The claw is what people notice first on this posable crab, and what they take hold of. It lies nearly flat at the end of an upright arm.

- It must read as an open pincer from above. The fingers need not move.
- The arm ends in a fork made for a 3 mm plate. Its nubs are 1.5 mm long, 3 mm wide and 2.75 mm apart, and enter a 3.3 mm hole at the pivot. The fork's slot root is 6.8 mm from that pivot.
- The claw turns at least 130° in the fork, by hand, and stays put.
- The tips must not be needle-sharp.
- The arm's end carries two triangles, which the builder has to match.
- It is used indoors; 400 a year.

Since the fingers may stay fixed, the pincer is one flat piece of 3 mm plywood, laser-cut, with no joint to lose. The long finger ends about 45 mm from the pivot and the short one about 36 mm. Both are broad at the root, the short one nearly 9 mm, and end in small blunt tips.

The back of the claw is shaped by its turn. Within the fork's sweep the edge stays about 3.2 to 5.4 mm from the pivot, inside the 6.8 mm slot root, and this gives 147.5° of travel. Beyond that the outline swells and becomes the stop.

The 3.3 mm hole is slightly smaller than the nub's diagonal of 3.35 mm, which removes the play. A kerf-wide cut from the hole to the nearest edge lets the rim yield. Two engraved triangles sit beside the hole.

The model, in CadQuery:

```python
"""Right claw."""

import math
import cadquery as cq

SHEET = 3
KERF = 0.15
MARK_DEPTH = 0.3
EYE_D = 3.3
SPLIT_LENGTH = 4.5  # one pass of the beam splits each eye from its centre to the edge
TRIANGLE_SIDE = 2.3
CLAW = [
    [(-2.7, -1.8), (-3.8, 1.5), (-4.5, 5.5), (-3.8, 7.6)],
    [(-3.8, 7.6), (0, 11), (5, 13.8), (12, 16), (20, 17.4), (27, 17.9), (32, 17.3), (37, 14.7), (41.5, 10.6), (44.3, 6), (45.1, 2), (44.8, -0.1)],
    [(44.8, -0.1), (44.3, -0.7), (43.5, -0.6)],
    [(43.5, -0.6), (40, 2.7), (35, 5.2), (30, 6.2), (26, 5.3), (22.7, 3.1)],
    [(22.7, 3.1), (26, 3.4), (31, 2.8), (34.5, 1.8), (36.1, 0.3)],
    [(36.1, 0.3), (35.8, -0.4)],
    [(35.8, -0.4), (33, -0.8), (29, -2.7), (24, -5.5), (18, -7.1), (12, -7.4), (6, -6.6), (1, -4.6), (-2.7, -1.8)],
]
CLAW_SPLIT = 213
CLAW_MARKS = [(3.1, -2.3, -12), (6.2, -3.3, -12)]


def outline(runs):
    sketch = cq.Workplane("XY").moveTo(*runs[0][0])
    for run in runs:
        if len(run) == 2:
            sketch = sketch.lineTo(*run[1])
        else:
            sketch = sketch.spline(run[1:], includeCurrent=True)
    return sketch.close()


def eye(at, split):
    """A pivot hole, split to the nearest edge."""
    slit = (
        cq.Workplane("XY")
        .box(SPLIT_LENGTH, KERF, SHEET, centered=(False, True, False))
        .rotate((0, 0, 0), (0, 0, 1), split)
    )
    return cq.Workplane("XY").circle(EYE_D / 2).extrude(SHEET).union(slit).translate((*at, 0))


def sign(x, y, turn):
    """One pairing mark, a beam wide. Rings pair the legs, triangles the claws, squares the swimmers; an H says that a clip goes between."""
    radius = TRIANGLE_SIDE / math.sqrt(3)
    return (
        cq.Workplane("XY", origin=(x, y, SHEET))
        .transformed(rotate=(0, 0, 90 + turn))
        .polygon(3, 2 * (radius + KERF))
        .polygon(3, 2 * (radius - KERF))
        .extrude(-MARK_DEPTH)
    )


claw = outline(CLAW).extrude(SHEET).cut(eye((0, 0), CLAW_SPLIT))
for mark in CLAW_MARKS:
    claw = claw.cut(sign(*mark))

result = claw
```
